A vibrating bowl is bolted to the shaken disc of its drive, and its floor is domed so that parts slide outward. The dome needs support in the middle. Design the piece between disc and dome.

Measured from the disc's top face, the underside of the dome's flat centre is at 19.05 mm, and that flat is 110 mm across. The floor is stainless sheet. It and the disc have matching holes: an M12 screw on the axis, and four M8 on a 76 mm circle, all threaded into the aluminium disc.

The drive twists the bowl to and fro at 50 Hz with up to 150 N m. All of it must pass through this joint without slip, because any creep turns the bowl's outlet away from its track. Keep the shaken weight low. 36 a year.

The joint works by friction, so the piece is a solid disc that lets five screws clamp floor, hub and drive together. The four M8 alone hold 4 x 15,000 N x 0.12 x 0.038 m = 274 N m, against 150. The M12 alone, at 35,000 N, would reach only about 140 even if it pressed evenly over the whole face.

At 100 mm across, the hub fills most of the dome's flat and stays 5 mm inside its edge, so it never bears on the slope. The screw holes have 7.5 mm of metal outside them. They are plain clearance holes, 9 and 13.5 mm.

It is laser cut from 19.05 mm 6061-T6 plate. That thickness is exactly the gap, and the plate's own faces are flat and parallel, so only the holes are drilled. In aluminium it weighs 0.4 kg; steel would be 1.1. It is anodised.

The model, in CadQuery:

```python
"""Large hub."""

import cadquery as cq

CLEARANCE = {3: 3.4, 4: 4.5, 5: 5.5, 6: 6.6, 8: 9, 10: 11, 12: 13.5}

CENTRE = (12, 35, 100, 19.05)    # bowl bolt: thread, length, hub diameter, hub height
HUB_SCREWS = (38, 45, 360, 4)    # these four alone hold 274 N m by friction; the bowl shakes with up to 150


result = (
    cq.Workplane("XY")
    .circle(CENTRE[2] / 2)
    .circle(CLEARANCE[CENTRE[0]] / 2)
    .extrude(CENTRE[3])
    .faces(">Z")
    .workplane(origin=(0, 0, CENTRE[3]))
    .polarArray(*HUB_SCREWS)
    .hole(CLEARANCE[8])
)
```
